The balance of a surgical light's arm is set by squeezing a coil spring along a threaded rod. This part does the squeezing and is adjusted again on the finished lamp.

- Rod: M16, pitch 2, running along the inside of a box-section arm.
- It pushes on a needle thrust bearing, 17 mm bore and 30 mm outside, with up to 4.0 kN.
- First setting: about 90 mm of winding from the arm's open end, 44 mm wide between its side plates and 56 mm high inside, before the front joint is fitted.
- Later trimming: only through a hatch in the roof, 60 mm along the arm and 36 mm wide, its top 23.5 mm above the rod's axis. A hand tool put in there can swing about 65 degrees.
- Nothing else may be dismantled for trimming.
- Free diameter round the rod: 42 mm.
- Quantity: 600 a year.

Two ways of reaching it mean two sets of driving faces on one nut. I turn it from C45 bar, tap it M16 right through, and zinc plate it.

For the long first winding, the front 8 mm is a hexagon, 24 mm across flats, which takes a long tubular socket through the arm's end, deep enough for the 83 mm of rod that comes through the nut. For trimming, the rear 12 mm is a round collar of 36 mm with twelve radial holes, 5 mm across and 6 mm deep, for a tommy bar. The holes are 30 degrees apart, so a swing of 65 degrees always brings the next one within reach. With six holes, 60 degrees apart, almost the whole swing would be needed each time.

The collar covers the 30 mm bearing completely and leaves 3 mm all round within the free diameter. Collar and hexagon together give 20 mm of thread, 1.25 times the rod's diameter, for the 4.0 kN.

CAD program (CadQuery, mm):

```python
"""Preload nut. Wound on from slack by a socket through the tube's end, and trimmed by a tommy bar through the hatch."""

import math

import cadquery as cq

ROD_D = 16
NUT_D = 36
NUT_T = 12
NUT_FLATS = 24
NUT_HEX = 8
NUT_HOLES = 12
TOMMY_D = 5
TOMMY_DEPTH = 6

nut = (
    cq.Workplane("XY")
    .circle(NUT_D / 2)
    .extrude(NUT_T)
    .faces(">Z")
    .workplane()
    .polygon(6, NUT_FLATS / math.cos(math.pi / 6))
    .extrude(NUT_HEX)
    .faces(">Z")
    .workplane()
    .hole(ROD_D)
)

# The tommy hole on +x, run on past the rim
tommy = (
    cq.Workplane("YZ", origin=(NUT_D / 2 - TOMMY_DEPTH, 0, NUT_T / 2))
    .circle(TOMMY_D / 2)
    .extrude(2 * TOMMY_DEPTH)
)
for k in range(NUT_HOLES):
    nut = nut.cut(tommy.rotate((0, 0, 0), (0, 0, 1), k * 360 / NUT_HOLES))

result = nut
```
